Users pour water or glycol into a chiller's tank through a passage from the top of the case to the tank's lid, which can reach 100 °C. With the lid's upper face as datum, the lid is 3 mm stainless sheet with a 32.2 mm hole; the hood's top lies at 96 mm and has a 35 mm hole, and the hood must lift straight off for service. A rubber ring of 31.2 mm bore grips the passage between 99.5 and 102.5 mm, and a loose cap's 29.4 mm plug hangs inside it down to 92.5 mm; the output is 1,500 chillers a year.

A straight tube with no flange is enough here, and at the upper end the hood demands it: anything wider than 35 mm fixed there would stop the hood from lifting off. I saw the neck from 32 × 1 mm tube of 304, which stands hot glycol and welds to the stainless lid.

It is 105 mm long. The lower 3 mm fills the lid's thickness and ends flush with its underside, so nothing projects into the tank. The upper end stands 6 mm above the hood, so liquid spilled on the case does not run straight into the bath. That also gives the rubber ring 2.5 mm of tube to grip.

The 30 mm bore leaves 0.3 mm round the cap's plug, which keeps the cap centred but loose enough to lift by hand. Outside, 1.5 mm of space to the hood's hole takes up small errors between tank and case. The tube is TIG welded to the lid and then passivated.

The part in CadQuery (millimetres):

```python
"""Fill neck. z = 0 is its lower end, 3 mm below the lid's upper face; +z points up."""

import cadquery as cq

PIPE_WALL = 1
NECK_D = 32
NECK_L = 105

result = (
    cq.Workplane("XY")
    .circle(NECK_D / 2)
    .circle(NECK_D / 2 - PIPE_WALL)
    .extrude(NECK_L)
)
```
